- Draws a tapered stem into a motor hub, and pushes it out again when undone.
- Datum: the head's seat in the stem, mm; "up" is toward the motor.
- Up: hole of 8.3 through the stem. A 5/16-18 UNC retainer begins at 44; at least 8 of thread must engage.
- Jacking: a slotted washer, 1.52 thick with a 6.6 slot, rides on the bolt. After the bolt has backed out 4.5, the washer must meet a face at 35.7 and push with 2.5 kN.
- Down: the head sits in a 12.7 bore that is smooth from 6 to 14.9 below the seat. A 10 × 1.5 O-ring must seal there, seated or backed out.
- Tightening pull: up to 6 kN.
- Turned with a 3/16 inch hex key from below.
- Head wetted by deionised water.
- 150 a year.

The washer's groove is the weak section. It is 6.4 mm across, so 6 kN gives 187 MPa there, more than soft 316L can take. I turn the bolt from 17-4PH and age harden it.

The shank is 53 mm long: 44 to the retainer and 9 engaged. The groove is 1.7 mm wide and starts 40 mm up, so the washer meets its face after 4.5 mm of backing out, with as much thread left to push.

The head is 12.5 mm across and 10 mm high. An O-ring groove of 10.35 mm diameter squeezes the cord by 22%. It is centred 8 mm below the seat, near the wet end, and stays in the smooth bore at both ends of the travel.

The broached hexagon is 4.8 mm across flats and 5 mm deep. A 4.9 mm pilot hole runs 1.5 mm deeper as room for chips.

CAD program (CadQuery, mm):

```python
"""Centre bolt."""

import cadquery as cq

RING_T = 8
DISC_T = 11.5
GAP = 160
KEY_HOLE_D = 12.7  # the bolt's O-ring seals in it
DISC_Z = RING_T + GAP
BACK_Z = DISC_Z + DISC_T
STEM_H = 44.5
SHOULDER_H = 4.5  # the bolt's head seats here
NOSE_SEAT_DEPTH = 4.3
BOLT_D = 7.938
BOLT_L = 53
BOLT_CHAMFER = 1
BOLT_TRAVEL = NOSE_SEAT_DEPTH + 0.2  # half of the engaged thread; the other half pushes the stem out
HEAD_D, HEAD_H, HEAD_EDGE = KEY_HOLE_D - 0.2, 10, 0.2
SOCKET_AF, SOCKET_DEPTH = 4.8, 5  # 3/16 inch hex key
PILOT_D, PILOT_DEPTH = 4.9, 6.5
GROOVE_D, GROOVE_W, GROOVE_AT = 10.35, 2, HEAD_H - 2  # from the bearing face, at the head's wet end
WASHER_T = 1.52
WAIST_D, WAIST_W = 6.4, 1.7  # groove for the jack washer
BOLT_Z = BACK_Z + SHOULDER_H - BOLT_TRAVEL
WASHER_Z = BACK_Z + STEM_H - NOSE_SEAT_DEPTH
WAIST_TOP = WASHER_Z + WASHER_T - BOLT_Z

head = cq.Workplane("XY").circle(HEAD_D / 2).extrude(-HEAD_H).edges("%CIRCLE").chamfer(HEAD_EDGE)
shank = cq.Workplane("XY").circle(BOLT_D / 2).extrude(BOLT_L).faces(">Z").edges().chamfer(BOLT_CHAMFER)
bolt = head.union(shank)

for d, width, z in (GROOVE_D, GROOVE_W, -GROOVE_AT), (WAIST_D, WAIST_W, WAIST_TOP - WAIST_W / 2):
    groove = cq.Workplane("XY", origin=(0, 0, z - width / 2)).circle(HEAD_D).circle(d / 2).extrude(width)
    bolt = bolt.cut(groove)

head_end = cq.Workplane("XY", origin=(0, 0, -HEAD_H))
socket = (
    head_end.polygon(6, SOCKET_AF, circumscribed=True)
    .extrude(SOCKET_DEPTH)
    .rotate((0, 0, 0), (0, 0, 1), 30)
)
pilot = head_end.circle(PILOT_D / 2).extrude(PILOT_DEPTH)

result = bolt.cut(socket).cut(pilot)
```
